A tower's lower side panel has an opening, 970 mm wide and 380 mm high, through which a fitter reaches the bottom of the lift. We need its cover. Datum is the opening's centre.

The panel is upright, painted 1.5 mm steel, flat for 225 mm above and 330 mm below datum. Six M5 threads surround the opening: at 0 and 437 mm to each side, 202 mm above and below.

The cover must open only with a tool, and one person must be able to lift it off and hold it without a separate handle. Nothing may stand out into the aisle by more than a screw head. The nearest moving part is 350 mm behind the panel, and ISO 13857 applies to any opening. People brush past it daily. 200 a year.

A flat 1.5 mm DC01 sheet does the job. At 1,018 x 428 mm it laps the opening by 24 mm all round, covers the screw points and weighs about 5 kg, easy for one person. Six 5.5 mm holes take button-head screws.

A handle would stand out, so the grips are two slots near the upper corners, 850 mm apart, where the hands fall when lifting. They are 80 mm long for four fingers and 19 mm high. ISO 13857 lets a slot of up to 20 mm stop the hand at the knuckles, with 120 mm of safety distance, and there are 350 mm here.

Legs and hands touch this sheet, so its long outer edges and both rims of the slots are broken by 0.3 mm. The corners are rounded to 6 mm, and the cover is powder coated like the panel.

The model, in CadQuery:

```python
"""Pit cover, drawn lying flat: the origin is the opening's centre on the panel's face, y runs up the panel and z out into the aisle."""

import cadquery as cq

SIDES = (1, -1)
CLEAR = {3: 3.4, 4: 4.5, 5: 5.5, 6: 6.6, 8: 9, 10: 11}
SKIN = 1.5
EDGE_BREAK = 0.3  # the cover's long outer edges and the rims of its slots are broken
SKIRT_PULLS = (1300, 2150)
SKIRT_PULL_Z = 560
SKIRT_PULL = (80, 19)  # a slot of 20 at most stops the hand at the knuckles (ISO 13857)
PIT, PIT_LAP, PIT_X, PIT_Z = (970, 380), 24, sum(SKIRT_PULLS) / 2, 405  # the panel's opening, centred between the cover's two slots; PIT_X runs along the tower and PIT_Z up from the floor
PIT_SCREWS = [(k * (PIT[0] / 2 - 2 * PIT_LAP), s * (PIT[1] + PIT_LAP) / 2) for k in (-1, 0, 1) for s in SIDES]


part = (
    cq.Workplane("XY")
    .box(PIT[0] + 2 * PIT_LAP, PIT[1] + 2 * PIT_LAP, SKIN, centered=(True, True, False))
    .edges("|Z")
    .fillet(6)
    .faces(">Z")
    .workplane(origin=(0, 0, 0))
    .pushPoints([(x - PIT_X, SKIRT_PULL_Z - PIT_Z) for x in SKIRT_PULLS])
    .slot2D(*SKIRT_PULL)
    .cutThruAll()
    .faces("|Z")
    .edges()
    .chamfer(EDGE_BREAK)
    .faces(">Z")
    .workplane(origin=(0, 0, 0))
    .pushPoints(PIT_SCREWS)
    .hole(CLEAR[5])
)

result = part
```
